The lower shell of a bomb disposal robot's hull carries six stub axles, two drive motors and the batteries, in mud and under the hose. Measured from the middle of the floor's underside, axle housings bear on the outer sides 160 mm out, at 0 and 431 mm fore and aft, 75 mm up. Each has a 62 mm spigot and four M8 screws at 45 degrees on an 84 mm circle; chains pull a front housing with 6 kN. Behind each front housing a 6 mm doubler, 150 mm long and 120 mm high, is welded to the inside of the shell; it spreads that pull and holds the housing's nuts. A deck 1,040 mm long lies 214 mm up. Each motor stands on six M6 screws, 18 and 58 mm out and 165, 275 and 385 mm forward, and slides 6 mm lengthwise. Chain tensioners 215.5 mm fore and aft hang on M10 screws that move from 121 to 86 mm up. Hands must reach the middle axle from below. Forty are needed a year.

Floor and both sides are one folded sheet, so no weld runs along the wet lower corners. I use 5 mm 5052-H32, which folds to a 6 mm inside radius and welds well to the deck. At 40 a year, laser and press brake need no tooling.

The axle holes are 62.4 mm, to let the spigots in after coating. If a front housing's screws ever slip, its spigot bears on the sheet with 6,000 / (62 × 5) = 19 MPa. Five millimetres is thin for M8 threads, so the screw holes are 10.5 mm, wide enough for clinch nuts. Only the middle and rear holes get them; the front ones stay empty, as their screws pass through to the nuts in the doublers.

The motors' holes are slots with 6 mm between their end centres, and the tensioners' are upright slots with 35 mm. Both can be set from outside. A 230 × 150 mm opening with 12 mm corners, 20 mm ahead of the middle, gives access to the middle axle. Eight holes for M5 clinch nuts round it take a cover.

The model, in CadQuery:

```python
"""Tub."""

import cadquery as cq

SIDES = (-1, 1)
CLEAR = {6: 6.6, 10: 11}
TYRE_D = 390
AXLE_Z = TYRE_D / 2
AXLE_PITCH = 431  # 0.8 under 34 pitches; a shoe takes up the slack
AXLE_Y = {"front": -AXLE_PITCH, "middle": 0, "rear": AXLE_PITCH}
HULL_L, HULL_W, FLOOR_Z, DECK_Z = 1040, 320, 120, 340
HULL_T = 5
HULL_R = 6
PLATE_T = 6
CLINCH_HOLE = {5: 6.4, 8: 10.5}
BELLY, BELLY_Y = (230, 150), -20  # the way to the middle axle
BELLY_SCREWS = [(s * x, BELLY_Y + t * y) for s in SIDES for t in SIDES for x, y in ((125, 45), (55, 85))]
HOUSING_SPIGOT = 62
HOUSING_PCD = 84
BRACKET_FEET = [(x, y) for y in (-385, -275, -165) for x in (18, 58)]
TAKE_UP = 6  # the travel of a motor bracket
SHOE_Z = 240.9
SHOE_TRAVEL = 35
SHOES_AT = {"Short shoe post": -AXLE_PITCH / 2, "Long shoe post": AXLE_PITCH / 2}

half, high = HULL_W / 2, DECK_Z - PLATE_T - FLOOR_Z

# a bent sheet, open at the top and at both ends
inside = (
    cq.Workplane("XY", origin=(0, 0, HULL_T))
    .box(HULL_W - 2 * HULL_T, HULL_L + 20, high, centered=(True, True, False))
    .edges("|Y and <Z")
    .fillet(HULL_R)
)
tub = (
    cq.Workplane("XY")
    .box(HULL_W, HULL_L, high, centered=(True, True, False))
    .edges("|Y and <Z")
    .fillet(HULL_R + HULL_T)
    .cut(inside)
)

for y in AXLE_Y.values():
    housing = (
        cq.Workplane("YZ", origin=(0, y, AXLE_Z - FLOOR_Z))
        .circle((HOUSING_SPIGOT + 0.4) / 2)
        .polarArray(HOUSING_PCD / 2, 45, 360, 4)
        .circle(CLINCH_HOLE[8] / 2)
        .extrude(HULL_W, both=True)
    )
    tub = tub.cut(housing)

# the motor brackets slide to tension their chains
bracket_slots = (
    cq.Workplane("XY")
    .pushPoints([(s * x, y) for s in SIDES for x, y in BRACKET_FEET])
    .slot2D(TAKE_UP + CLEAR[6], CLEAR[6], 90)
    .extrude(HULL_T)
)
tub = tub.cut(bracket_slots)

# the shoes slide down to tension the axle chains
slots = (
    cq.Workplane("YZ")
    .pushPoints([(y, SHOE_Z - SHOE_TRAVEL / 2 - FLOOR_Z) for y in SHOES_AT.values()])
    .slot2D(SHOE_TRAVEL + CLEAR[10], CLEAR[10], 90)
    .extrude(HULL_W, both=True)
)
tub = tub.cut(slots)

belly = (
    cq.Workplane("XY", origin=(0, BELLY_Y, 0))
    .box(*BELLY, HULL_T, centered=(True, True, False))
    .edges("|Z")
    .fillet(12)
)
belly_screws = cq.Workplane("XY").pushPoints(BELLY_SCREWS).circle(CLINCH_HOLE[5] / 2).extrude(HULL_T)
tub = tub.cut(belly).cut(belly_screws)

result = tub
```
